- Insulates the rear of a CO2 incubator's chamber, 37 °C inside in normal use and 50 °C at most, with 18 °C outside at worst.
- Datum: x from the middle, y back from the front face, z up from the bench.
- Lies on the bulkhead's front face, y 564, between deck (z 104) and top cover (z 904). Side insulation starts at x ±359.
- The chamber's heater is at y 529.8 and may reach 70 °C. Its 2 mm leads run in front of this part.
- Passing through: six mounts 11.5 mm across at x ±343, z 230, 495 and 760; port tube, 32 mm, at (−262, 580); motor shaft, 6 mm, at (0, 755), with a seal boot 13.2 mm across that reaches back to y 543; leads, 16 mm, at (210, 740); four rods and probes up to 8 mm at (0, 225), (−60, 220) and (±70, 680); five gas nipples, 8 mm.
- Thirty screws stand 6.5 mm out of the bulkhead. The nipples' grommets, 13.2 mm across, stand out 1.5 mm, and so does the leads' grommet, 23.2 mm across.
- 3,000 a year.

Between bulkhead and heater there are 34 mm. Foam 25 mm thick leaves 9 mm of air, enough for the 2 mm leads, and keeps the polystyrene off a surface at 70 °C. It passes 0.57 m² × 0.035 W/mK / 0.025 m × 19 K = 15 W at 37 °C inside. At 50 °C the difference is 32 K, and it passes 26 W.

The panel is moulded in rigid bead foam, 716 × 799 mm, with 1 mm to the insulation on each side. Its edges lean 1° to leave the mould.

All openings are moulded in, so nothing is cut at assembly. Straight ones would drag on their pins, so they lean by the same 1° and widen toward the bulkhead from the sizes given here, by 0.9 mm over the full 25 mm. The mounts have 16 mm holes, 2 mm clear all round. The port tube has 34 mm, the shaft 20 mm, the leads 22 mm, the nipples 12 mm, and rods and probes 10 mm.

The screw ends need only pockets: 10 mm across and 8 mm deep, 1.5 mm deeper than the screws reach. Behind them 17 mm of foam remain. Round each nipple a recess of 16 mm, 3 mm deep, takes the grommet, which is wider than the 12 mm hole. The leads' grommet is wider than its 22 mm hole too. Even where the lean widens that hole to 22.9 mm, the foam would strike the grommet by 0.15 mm all round and couldn't lie flat, so a recess of 26 mm, 3 mm deep, takes it.

The model, in build123d:

```python
"""Back foam. Here x runs from the middle, y up from the bench, and z forward from the bulkhead's front face."""

from build123d import *

W = 770
H = 905
T = 1
IN = W / 2 - T
DECK_Z = 104
FOAM = 25
CH_Z = 495
PORT = (-262, 580)
PORT_BORE = 30
MOUNT_X = 343
MOUNT_Z = {"front": (184, 806), "rear": (230, CH_Z, 760)}
MOUNTS = {end: [(s * MOUNT_X, z) for s in (-1, 1) for z in zs] for end, zs in MOUNT_Z.items()}
BAY = {"motor": (0, 755, 42, 42, 36), "sensor": (30, 847, 100, 50, 42), "strap": (30, 831, 160, 30, 56), "valve": (-150, 681, 24, 30, 35), "cooler": (0, 225, 44, 44, 24),
       "probe": (-70, 680, 14, 14, 14), "limit": (70, 680, 14, 14, 14), "lamp": (-60, 220, 14, 14, 14), "supply": (270, 550, 99, 82, 30), "terminals": (285, 725, 74, 22, 16),
       "floor": (150, 650, 36, 45, 23), "wall": (230, 650, 36, 45, 23), "door": (310, 650, 36, 45, 23), "safety": (150, 560, 30, 32, 30), "alarm": (70, 560, 30, 32, 30)}
EAR = 7
BAY_SCREWS = [(x + s * (w / 2 + EAR), z) for x, z, w, *_ in BAY.values() for s in (-1, 1)]
NIPPLES = [(-150, 640), (0, 796), (60, 796), (-240, 700), (-120, 260)]
RODS = [BAY[unit][:2] for unit in ("cooler", "lamp")]
PROBES = [BAY[unit][:2] for unit in ("probe", "limit")]
BOOT_HOLE = 20
LEAD_HOLE = (210, 740)
CUT = Mode.SUBTRACT


def level(z):
    return Plane.XY.offset(z)


def slab(plane, w, h, depth, r=0, at=((0, 0),), taper=0, mode=Mode.ADD):
    """Rectangles, extruded from the plane."""
    with BuildSketch(plane) as sketch, Locations(*at):
        RectangleRounded(w, h, r) if r else Rectangle(w, h)
    extrude(sketch.sketch, depth, taper=taper, mode=mode)


def rods(plane, d, depth, at=((0, 0),), taper=0, mode=Mode.ADD):
    """Circles, extruded from the plane."""
    with BuildSketch(plane) as sketch, Locations(*at):
        Circle(d / 2)
    extrude(sketch.sketch, depth, taper=taper, mode=mode)


def holes(plane, d, at=((0, 0),), reach=4):
    """They lean 1 degree to leave their pins, and narrow to d at their forward end."""
    rods(plane.offset(-reach), d + 0.07 * reach, 2 * reach, at, taper=1, mode=CUT)


def lead_throughs(plane, reach):
    """What passes from the chamber to the rear bay."""
    holes(plane, 10, RODS + PROBES, reach)
    holes(plane, BOOT_HOLE, [BAY["motor"][:2]], reach)
    holes(plane, 12, NIPPLES, reach)
    holes(plane, PORT_BORE + 4, [PORT], reach)
    holes(plane, 22, [LEAD_HOLE], reach)


def foam_panel(w, h, t=FOAM):
    with BuildPart() as panel:
        slab(level(t), w, h, -t, 5, taper=1)
    return panel.part


with BuildPart() as panel:
    with Locations((0, (H - 2 * T + DECK_Z) / 2)):
        add(foam_panel(2 * (IN - FOAM - 1), H - 2 * T - DECK_Z))
    lead_throughs(Plane.XY, FOAM + 1)
    holes(Plane.XY, 16, MOUNTS["rear"], FOAM + 1)
    holes(Plane.XY, 10, BAY_SCREWS, 8)
    holes(Plane.XY, 16, NIPPLES, 3)
    holes(Plane.XY, 26, [LEAD_HOLE], 3)   # takes the leads' grommet

result = panel.part
```
